We need 3,000 closures a year for the neck of a small separating funnel that is shaken upside down by hand.

Heights are from the neck's rim. The ground socket is 13.3 mm across at the rim, tapers 1:10 on the diameter and runs 15 mm down. The closure follows ASTM E675 size 13: 13.4 mm at its large end, which must stand 0.5 to 1.5 mm above the rim, with a ground length of 14 ± 1 mm. The neck's lip is about 20 mm across, and nothing may touch it before the joint seats.

The user twists it free with gloved fingers, against up to 10 N, and holds a finger on it while shaking. It is laid on the bench during draining and must not roll away. Nothing stands above the neck, and the closure is lifted 25 mm straight up to free it. It meets solvents, dilute acids and a 121 °C autoclave.

The joint is fixed by the standard, so the free choices are the head and how it meets the cone. I press the piece solid in borosilicate glass 3.3, which stands the liquids and the autoclave, then anneal it and grind the cone.

The cone is 15 mm long with a 0.8 mm rounded foot, which leaves about 14.2 mm of ground face. Its large end stands 1 mm above the rim, in the middle of the allowed band.

The head is an upright disc, 18.5 mm across and 5 mm thick, which gives gloved fingers two flat faces to twist. It reaches past the 13.4 mm cone, so it stops the stopper rolling on the bench. Its lowest edge is 2.25 mm above the rim, clear of the lip, and its top is just under 21 mm up. The disc lies in the mould's parting plane, and its edges are rounded by 2 mm. A conical shoulder carries the cone up into it, with 0.6 mm blends.

The part in build123d (millimetres):

```python
"""Stopper. Ground cone with a penny head; z = 0 is the cone's large end, 1 mm above the neck's rim.

RIM_Z and GAUGE_Z are heights in the whole funnel.
"""

from build123d import *

TAPER = 1 / 10  # on the diameter
RIM_Z = 160
GAUGE_D, GAUGE_Z = 13.4, RIM_Z + 1  # the stopper's large end stands 0.5 to 1.5 above the rim
SOCKET_L = 15
HEAD_D, HEAD_Z, HEAD_BLEND = 18.5, 10.5, 0.6
HEAD_T, HEAD_EDGE_R = 5, 2


def socket_r(z):
    return (GAUGE_D + TAPER * (z - GAUGE_Z)) / 2


STOPPER_CONE = [(socket_r(GAUGE_Z - SOCKET_L), -SOCKET_L, 0.8), (GAUGE_D / 2, 0)]
STOPPER_PEAK = [(1, 7.5)]  # the shoulder runs up into the head


def half_section(rows):
    """The face between a half outline and its axis."""
    with BuildSketch() as half:
        Polygon((0, rows[0][1]), *[row[:2] for row in rows], (0, rows[-1][1]), align=None)
        for r, along, radius in (row for row in rows if len(row) == 3):
            fillet(half.vertices().sort_by_distance((r, along))[0], radius)
    return half.face()


cone = STOPPER_CONE

with BuildPart() as stopper:
    with BuildSketch(Plane.XZ), Locations((0, HEAD_Z)):
        Circle(HEAD_D / 2)
    extrude(amount=HEAD_T / 2, both=True)
    fillet(stopper.edges().filter_by(GeomType.CIRCLE), HEAD_EDGE_R)
    revolve(Plane.XZ * half_section(cone + STOPPER_PEAK), Axis.Z)
    fillet(stopper.edges(Select.NEW), HEAD_BLEND)

result = stopper.part
```
